Two swinging rods at the back of a toy robot's legs hang on one shaft that runs from side to side through the pelvis, and 50,000 of these shafts are needed a year. From the robot's middle, the pelvis' arms end at ±43.8 mm, with 6.2 mm bores that support the shaft from about ±26 mm and widen slightly outward; each rod's head runs from 44 to 63 mm, has a bore of 6.2 mm widening to 6.5 mm, and ends in a recess 8.4 mm across whose floor is at 59.4 mm. The rods swing ±12°, must stay on and must come off for repair, nothing may stand out of the recesses, and a child's push on a toe loads one rod with 137 N at 51 mm.

The load hangs 25 mm outside its support, so bending decides: 137 N × 25 mm = 3.4 N m, and a 6 mm round bar has a section modulus of 21.2 mm³, which gives 161 MPa. Low-carbon steel wire carries that. Zinc plating keeps rust away.

Heading forms one end from the wire: a head 8 mm across and 2.6 mm high, which sits in the rod's recess 0.8 mm below its edge. The plain part is 119.2 mm long, so head and screw each stay 0.2 mm off the recess floors and the rods swing freely. The other end must pass through both rods, so it has no head; it is drilled and tapped M4, 10 mm deep, for a screw that keeps the second rod on. A 1.2 mm slot in the head holds the shaft still while that screw is tightened. The screw is an M4 x 8 pan head with a locking patch on its thread, because the swinging rod can rub on it and would work a plain one loose. Its head is 8 mm across and 3.1 mm high, and ends 0.3 mm below the recess's edge.

The part in build123d (millimetres):

```python
"""Cross shaft. Carries both rods. Its slotted head keeps one on, and a screw in its tapped end the other."""

import math
from build123d import *

PIN_LEAD = 0.3
LEG_X = 51
ROD_HEAD = (-7, 12)
CROSS_D, CROSS_HEAD, CROSS_RECESS, CROSS_SCREW = 6, (8, 2.6), 3.6, (4, 8)


def corners(outline):
    """Each corner's point, radius, and the directions that enter and leave it; and the sense in which the outline runs."""
    points = [Vector(*c[:2]) for c in outline]
    ways = [(b - a).normalized() for a, b in zip(points, points[1:] + points[:1])]
    sense = math.copysign(1, sum(a.cross(b).Z for a, b in zip(points, points[1:] + points[:1])))
    return [(p, c[2] if len(c) > 2 else 0, ways[k - 1], ways[k]) for k, (p, c) in enumerate(zip(points, outline))], sense


def wire(outline):
    edges, runs = [], []
    for point, radius, a, b in corners(outline)[0]:
        lead = radius * math.tan(math.acos(a.dot(b)) / 2)
        runs.append((point - a * lead, point + b * lead, a))
    for (start, end, way), (after, _, _) in zip(runs, runs[1:] + runs[:1]):
        if (end - start).length > 1e-6:
            edges.append(Edge.make_tangent_arc(start, way, end))
        if (after - end).length > 1e-6:
            edges.append(Edge.make_line(end, after))
    return Wire(edges)


def turned(profile, axis=Axis.Z, arc=360):
    """A profile of (radius, height) revolved about the axis."""
    return Plane(axis.position, z_dir=axis.direction).location * Solid.revolve(Plane.XZ * Face(wire(profile)), arc, Axis.Z)


def revolved(*profile):
    with BuildPart() as part:
        with BuildSketch(Plane.XZ):
            Polygon(*profile, align=None)
        revolve(axis=Axis.Z)
    return part.part


def pin_profile(start, steps):
    """Of a headed pin, from steps (diameter, where it ends), with a lead-in at both ends."""
    side = [(d / 2, z) for (d, end), (_, begin) in zip(steps, [(0, start), *steps]) for z in (begin, end)]
    (first, _), (last, end) = side[0], side[-1]
    return [(0, start), (first - PIN_LEAD, start), (first, start + PIN_LEAD), *side[1:-1], (last, end - PIN_LEAD), (last - PIN_LEAD, end), (0, end)]


CROSS_HALF = LEG_X + ROD_HEAD[1] - CROSS_RECESS + 0.2
CROSS_PROFILE = pin_profile(-CROSS_HALF, [(CROSS_D, CROSS_HALF), (CROSS_HEAD[0], CROSS_HALF + CROSS_HEAD[1])])
CROSS_SLOT, CROSS_TAPPED = (1.2, 1.4), CROSS_SCREW[1] + 2

core, depth = 0.825 * CROSS_SCREW[0] / 2, CROSS_TAPPED + 2
with BuildPart() as shaft:
    add(revolved(*CROSS_PROFILE))
    with Locations((0, 0, CROSS_HALF + CROSS_HEAD[1])):
        Box(10, CROSS_SLOT[0], 2 * CROSS_SLOT[1], mode=Mode.SUBTRACT)
    add(Pos(0, 0, -CROSS_HALF) * turned([(0, 0), (CROSS_SCREW[0] / 2, 0), (CROSS_SCREW[0] / 2, CROSS_TAPPED), (core, CROSS_TAPPED), (core, depth), (0, depth + 1)]), mode=Mode.SUBTRACT)

result = shaft.part
```
